Two axes of a drone's camera gimbal, pan and roll, use one size of direct-drive motor. This is its outer housing, which carries the magnets. In roll it turns on the base; in pan it stands still, and the base turns with the whole gimbal hanging from it. 2,000 a year.

Datum: the motor's mounting face, z = 0, on the axis.

- The base is 54 mm across up to z = 5, then 50.4 mm up to z = 9.5.
- A magnet ring, 50.96 mm outside, sits from z = 11.5 to 24.
- The shaft is 10.03 mm where pressed in. Its shoulder bears at z = 28.
- The camera's yoke in roll, and the plate that holds the gimbal in pan, lie against z = 28, each with four M3 screws on a 26 mm circle.
- For roll, a 2 mm pin stands radially out of the base at z = 7.3, to 26.8 mm radius. With the camera level it stands at the same angle as one of the M3 screws. It must stop the motion just past 40° each way. Pan has no pin.

In roll the housing holds 1.1 kg, centred 68 mm beyond z = 28: 1.5 N m at 2 g. Motor torque peaks at 0.5 N m.

Magnets and shaft must run true to each other, so the seats are turned, from 6061.

The skirt is 54 mm outside and 1.5 mm thick, and its 51 mm bore takes the magnet ring. It starts at z = 5.4, which is 0.4 mm above the base, and overlaps the base's step with 0.3 mm of radial clearance. That makes a simple barrier against dust.

The end wall is 4 mm thick, from z = 24 to 28. It gives the M3 threads eight turns and the shaft a firm press seat. With 1.5 N m from the overhang, the screws on the 26 mm circle see some tens of newtons.

A notch milled through the skirt's rim, 80° long between the pin's end positions, forms the roll stop. It reaches up to z = 8.7 and clears the pin by 0.4 mm. On the pan axis the notch does nothing, and one housing serves both.

CAD program (CadQuery, mm):

```python
"""Axis bell."""

import math
import cadquery as cq

AXIS_D = 54
AXIS_L = 28
BELL_CIRCLE = 26
BASE_L = 5
BELL_FLOOR = 24
SKIRT = 1.5
STOP_Z = 7.3
ROLL = 40


def polar(radius, angle):
    return radius * math.cos(math.radians(angle)), radius * math.sin(math.radians(angle))


def half_section(outside, inside):
    """Half the section of a turned piece, from diameters and heights."""
    points = [*outside, *inside[::-1]]
    return cq.Workplane("XZ").polyline([(d / 2, z) for d, z in points]).close()


def axis_bell_profile(d):
    return [(d, BASE_L + 0.4), (d, AXIS_L - 0.8), (d - 1.6, AXIS_L)], [(d - 2 * SKIRT, BASE_L + 0.4), (d - 2 * SKIRT, BELL_FLOOR), (10, BELL_FLOOR), (10, AXIS_L - 0.5), (10.6, AXIS_L)]


def stop_notch(d, low, high):
    """The notch in a bell's skirt in which the stop pin swings from low to high degrees."""
    radius = (d - SKIRT) / 2
    inner, outer = radius - NOTCH_W / 2, radius + NOTCH_W / 2
    start, middle, end = 90 + low, 90 + (low + high) / 2, 90 + high
    start_x, start_y = polar(radius, start)
    end_x, end_y = polar(radius, end)
    cap_start = polar(NOTCH_W / 2, start - 90)
    cap_end = polar(NOTCH_W / 2, end + 90)
    return (
        cq.Workplane("XY")
        .moveTo(*polar(outer, start))
        .threePointArc(polar(outer, middle), polar(outer, end))
        .threePointArc((end_x + cap_end[0], end_y + cap_end[1]), polar(inner, end))
        .threePointArc(polar(inner, middle), polar(inner, start))
        .threePointArc((start_x + cap_start[0], start_y + cap_start[1]), polar(outer, start))
        .close()
    )


NOTCH_W, NOTCH_END = 3, STOP_Z + 1.4
ROLL_NOTCH = (-ROLL, ROLL)
d = AXIS_D
notch = ROLL_NOTCH

bell = (
    half_section(*axis_bell_profile(d))
    .revolve(360, (0, 0), (0, 1))
    .cut(stop_notch(d, *notch).extrude(NOTCH_END))
    .faces(">Z")
    .workplane(origin=(0, 0, 0))
    .polarArray(BELL_CIRCLE / 2, 0, 360, 4)
    .hole(3)
)

result = bell
```
